On the back of a foam quadcopter, a visible cover clamps the foam body to the frame inside it. Take the centre of the frame's flat top as datum: the foam's seat lies 11.1 mm above it out to 8 mm from the centreline, then falls to 10.2 at 11.5, 9.5 at 12.9 and 9.3 at 17 mm, and rotor ducts leave 55 mm along and 47 mm across. Under the datum plane, at x ±21.6, y ±10.8, are pilot holes of 1.1 mm, 3.7 deep, below a 0.9 mm sheet with 1.7 mm holes. In a hard landing the frame hangs on the cover with 95 N, the foam should see no more than 0.15 MPa on average, and 50,000 covers are needed a year.

Foam creeps and crushes under a screw head, so the screws must pull against the frame. Four wells therefore reach down through the foam and bottom on the frame's top, which fixes how far the cover can squeeze.

The cover is injection moulded in ABS, which gives a clean visible face. It is 50 × 30 mm and 0.9 mm thick, follows the seat's slopes, and has a window of 33 × 12 mm in which the foam shows. About 1,010 mm² bears on the foam, so 95 N gives 0.09 MPa.

Each well is 4.7 mm across at its foot with a 2.9 mm bore, enough for the 2.7 mm head of a 1.4 × 5 mm thread-forming screw. Its 1 mm floor and the 0.9 mm sheet leave 3.1 mm of thread in the pilot hole. Wells and bores widen upward, so the mould opens in a straight pull.

The part in CadQuery (millimetres):

```python
"""Top cover. z counts from the floor under the quadcopter; the frame's flat top, the datum, is at LID_Z = 23.9."""

import math
import cadquery as cq

SEAM = 23  # underside of the 0.9 mm sheet on top of the frame
COVER_L, COVER_W, COVER_R, COVER_T = 50, 30, 3.5, 0.9
COVER_SEAT = [(8, 35), (11.5, 34.1), (12.9, 33.4), (17, 33.2)]  # underside: y, z
WINDOW_L, WINDOW_W, WINDOW_R = 33, 12, 1.2
POST_X, POST_Y = 21.6, 10.8
POSTS = [(sx * POST_X, sy * POST_Y) for sx in (1, -1) for sy in (1, -1)]
WELL_BORE, WELL_D, WELL_FLOOR = 2.9, 4.7, 1  # at the bottom
THIN = 0.9
DRAFT = 0.6
LID_Z = SEAM + THIN
SCREW_CLEAR = 1.7


def tan(degrees):
    return math.tan(math.radians(degrees))


def taper_pin(d, z0, z1, draft, at=(0, 0)):
    """A round pin that has its size at z0 and narrows toward z1; a negative draft widens it."""
    height = z1 - z0
    cone = cq.Solid.makeCone(d / 2, d / 2 - height * tan(draft), height, cq.Vector(at[0], at[1], z0))
    return cq.Workplane(obj=cone)


def both_ends(half):
    """A cross-section from its half on the plus side."""
    return list(half) + [(-y, z) for y, z in reversed(half)]


def over_seat(lift=0, length=COVER_L + 10):
    """All that lies over the top cover's underside."""
    half = [(y, z + lift) for y, z in COVER_SEAT] + [(COVER_SEAT[-1][0], 45)]
    return cq.Workplane("YZ").polyline(both_ends(half)).close().extrude(length / 2, both=True)


def rounded_block(length, width, radius):
    return (
        cq.Workplane("XY", origin=(0, 0, LID_Z))
        .rect(length, width)
        .extrude(15)
        .edges("|Z")
        .fillet(radius)
    )


cover = (
    rounded_block(COVER_L, COVER_W, COVER_R)
    .cut(rounded_block(WINDOW_L, WINDOW_W, WINDOW_R))
    .intersect(over_seat())
)
for at in POSTS:
    cover = cover.union(taper_pin(WELL_D, LID_Z, 40, -DRAFT, at).cut(over_seat()))
cover = cover.cut(over_seat(COVER_T))
for at in POSTS:
    cover = cover.cut(taper_pin(WELL_BORE, LID_Z + WELL_FLOOR, 40, -DRAFT, at))
cover = cover.cut(
    cq.Workplane("XY", origin=(0, 0, LID_Z)).pushPoints(POSTS).circle(SCREW_CLEAR / 2).extrude(WELL_FLOOR)
)

result = cover
```
